A hood gathers acid mist where boards leave an etching machine and drop into a rinse tray. This is the hood's rear sheet.

Datum: the corner of the machine's upright wall and the tray's back wall, at the level of the tray's front rim. x runs away from the machine wall, y forward, z up.

- Its outer face starts at the tray's back wall (y 0, z 0) and leans forward to y 142 at z 165, where the hood's top sheet lies on it.
- One side meets the machine wall at x 0.
- The other meets the inner face of the hood's sloping end sheet, at x 11.6 for z 0 and x 78.6 for z 165.
- All neighbours are PVC, and the joints must be airtight.
- Condensed drops must fall back into the tray.
- Load: a share of 10 N of exhaust pipe standing on the hood.
- Wet ferric chloride mist. 30 a year.

Mist and a few newtons ask for little strength, so I use 5 mm PVC sheet, which stands the acid and welds to the rest of the hood.

The shape follows from the two slopes. The sheet rises 165 mm while it leans 142 mm forward, so its slant height is 218 mm. It widens from 11.6 mm at the foot to 78.6 mm at the top. At about 49° from level, drops run down the inner face and off the foot, which ends over the tray.

Cut square, the top and the sloping side would touch their neighbours on one corner only. The router therefore bevels them: the top comes out level, like the foot, and the side lies flat on the end sheet. The edge at the machine wall is square. The weld then only has to seal, and the sheet finds its own angle when it is set in place.

The model, in FreeCAD:

```python
"""Hood rear.

The numbers are places in the machine, where y runs to the rear; the brief's datum is at (608, 437, 680) there.
The result lies flat, with its origin at that datum: x points into the machine wall, y up the slope and z out of
the hood, so the sheet lies on the negative side of x and z.
"""

import math
import FreeCAD as App
import Part
from FreeCAD import Vector

X = Vector(1, 0, 0)


def about(middle, half):
    return middle - half, middle + half


THIN = 5
LENGTH = 925
REAR = 635
MID, INNER = 608, 437  # the machine wall's face toward the tray, front face of the tray's back wall
TRAY_RIM = 680
ROOF = 850
LANE = 245
HOOD_FOOT_X, HOOD_TOP_X, HOOD_TOP_Y, HOOD_Z = 625, 692, about(LANE, 50), ROOF - THIN


def leaning(foot, top, along):
    """A sheet whose outer face rises from foot to top, with a level edge along its x."""
    rise = top - foot
    return App.Placement(foot, App.Rotation(along, rise, along.cross(rise), "XYZ"))


def outline(points):
    """A closed outline through the points, as a face."""
    return Part.Face(Part.makePolygon(points + points[:1]))


HOOD_REAR_PLACE = leaning(Vector(MID, INNER, TRAY_RIM), Vector(MID, HOOD_TOP_Y[1], HOOD_Z), -X)


def hood_strip(foot, top, inward):
    """Section of a slanted hood sheet with level edges, from its outer face's foot and top."""
    width = inward * THIN * math.hypot(top - foot, HOOD_Z - TRAY_RIM) / (HOOD_Z - TRAY_RIM)
    return [(foot, TRAY_RIM), (top, HOOD_Z), (top + width, HOOD_Z), (foot + width, TRAY_RIM)]


HOOD_FACE = hood_strip(HOOD_FOOT_X, HOOD_TOP_X, -1)
HOOD_ROOM = [(MID, TRAY_RIM), (MID, HOOD_Z), *HOOD_FACE[2:]]
place = HOOD_REAR_PLACE
front_view = outline([Vector(x, 0, z) for x, z in HOOD_ROOM])
end_view = outline([Vector(0, y, z) for y, z in hood_strip(INNER, HOOD_TOP_Y[1], -1)])

p = front_view.extrude(Vector(0, REAR, 0)).common(end_view.extrude(Vector(LENGTH, 0, 0)))

result = p.transformed(place.inverse().toMatrix())
Part.show(result)
```
